The nose of a farm vehicle rocks on a fixed, hollow steel pin: 60 mm outside, 35 mm bore. Each pin needs something on both end faces, and one design should serve both. There are two pins in a vehicle, so 100 a year.

At the inner end it must stop the pin from turning if its bond lets go. Friction can put 73 Nm on it. Two flat plates stand beside the pin there, their faces 40 mm to the left and right of the pin's axis.

At the outer end it must hold the nose on, against up to 4.6 kN of pull. An 80 mm flange turns ±5° right behind it.

Stay within 45 mm above the axis and 37 mm below it: at one pin's outer end two flat bars lie 38 mm below the axis, from 35 mm out to each side. The pin's end faces may be drilled and tapped. Mud and water reach the outer end.

A rectangular plate does both jobs. At 79 mm wide it stands between the side plates with 0.5 mm on each side, so it can't turn, and the pin with it. It is 70 mm high, with 8 mm corners. That leaves flat edges 54 mm long, and 73 Nm puts about 1.4 kN on their ends.

At the outer end the same plate covers nearly all of the 80 mm flange and holds it on.

Four M6 screws fix it, at 17 mm each way from the axis. That is a radius of 24 mm, in the middle of the pin's 12.5 mm wall. Each takes 1.15 kN of the pull, or 57 MPa. The holes are 6.6 mm.

It is laser-cut from 6 mm S355, then tumbled to take the edges off and zinc plated.

The part in FreeCAD (millimetres):

```python
"""Pin keeper, drawn lying flat about the pin's axis: once fitted, y points up and z runs along the pin."""

import FreeCAD as App
import Part
from FreeCAD import Vector

CLEAR = {3: 3.4, 4: 4.5, 5: 5.5, 6: 6.6, 8: 9, 10: 11, 12: 13.5, 16: 17.5}  # ISO 273, medium
END_T = 6
KEEPER_W = 79
KEEPER_H = 70
KEEPER_SCREWS = [(x, y) for x in (-17, 17) for y in (-17, 17)]


def drill(shape, points, d, depth):
    """Holes in the piece, from z = 0 up to depth."""
    return shape.cut([Part.makeCylinder(d / 2, depth, Vector(x, y, 0)) for x, y in points])


keeper = Part.makeBox(KEEPER_W, KEEPER_H, END_T, Vector(-KEEPER_W / 2, -KEEPER_H / 2, 0))
corners = [e for e in keeper.Edges if abs(e.Vertexes[0].Z - e.Vertexes[-1].Z) > END_T / 2]
keeper = keeper.makeFillet(8, corners)
keeper = drill(keeper, KEEPER_SCREWS, CLEAR[6], END_T)

result = keeper
Part.show(result)
```
